The cuff at the top of a forearm crutch steadies the arm while the hand takes the weight.

- It fits on the end of a 19 mm round tube, which enters it by 40 mm and bottoms there.
- A 4 mm rivet crosses the tube 20 mm above the cuff's lower end, square to the direction in which the forearm lies. The rivet's grip is 27 mm.
- The forearm, with a sleeve, is up to 70 mm wide. It passes beside the tube. The middle of the hand lies 75 mm off this tube's axis and 206 mm below the cuff's lower end (the crutch is bent 8° between them), so an arm that presses on the tube leans about 6° toward it as it rises.
- The side away from the tube stays open, so that the arm can come free in a fall.
- The arm presses on the tube's side with about 100 N, when one crutch takes 300 N at a grip 83 mm off its axis.
- Bare skin touches it; no sharp edges.
- 100 a year, the same for left and right.

Curved arms growing out of a socket are awkward to machine, and a mould makes no sense for 100 a year. I print the cuff in sintered PA12, tough enough to flex.

The socket is 27 mm across with a 19.5 mm bore, 40 mm deep, so its wall is 3.75 mm. The tube stands on the bore's floor, and the rivet only keeps the cuff from pulling off or turning.

Two leaf-shaped sides reach round the arm in an oval 80 mm wide inside, rising 6° from the socket. The inner oval is set 2 mm off centre, so the wall is about 7 mm at the root, where bending is greatest, and 6 mm at the sides. The leaves are up to 50 mm high and taper to tips about 50 mm apart, which leaves the far side open.

The 100 N lands on the closed side. The leaves rise 6° because the arm leans 6° toward the tube; if they dipped 12°, the arm would lie 18° askew in them and bear on their upper edge. Bare skin touches the cuff, so the leaves' edges and the socket's lower rim are rounded to a radius of 1.5 mm. Whether an arm springs free in a fall is to be tried.

CAD program (CadQuery, mm):

```python
"""Forearm cuff. An open oval with leaf-shaped sides, rising from its socket."""

import cadquery as cq

RIVET_HOLE = 4.2
PRINT_PLAY = 0.5  # twice the scatter of sintered nylon
INNER_TUBE = (19, 1.5)
STEM_Z = (-115, 56)
CUFF_Z = 16
CUFF_RIVET_Z = 20
EDGE_R = 1.5  # bare skin touches the cuff

leaves = (
    cq.Workplane("XY")
    .workplane(offset=-40)  # the ovals' seams are turned to the open side, clear of the rounding
    .moveTo(-75, 0)
    .ellipse(71, 46, rotation_angle=180)
    .moveTo(-77, 0)  # off centre, so that the leaves are thickest at their roots
    .ellipse(66, 40, rotation_angle=180)
    .extrude(80)
    .intersect(
        cq.Workplane("XZ")
        .workplane(offset=-60)
        .moveTo(-65, 0)
        .ellipse(66, 25)
        .extrude(120)
    )
    .edges("%BSPLINE")
    .fillet(EDGE_R)
    .rotate((0, 0, 0), (0, 1, 0), 6)  # square to the arm, which leans toward the tube
    .translate((0, 0, 46))
)

bore = (
    cq.Workplane("XY")
    .circle((INNER_TUBE[0] + PRINT_PLAY) / 2)
    .extrude(STEM_Z[1] - CUFF_Z)
)
rivet = (
    cq.Workplane("XZ", origin=(0, 20, CUFF_RIVET_Z))
    .circle(RIVET_HOLE / 2)
    .extrude(40)
)

cuff = (
    cq.Workplane("XY")
    .circle(13.5)
    .extrude(64)
    .edges(">Z")
    .fillet(9)
    .edges("<Z")
    .fillet(EDGE_R)
    .union(leaves)
    .cut(bore)
    .cut(rivet)
)

result = cuff
```
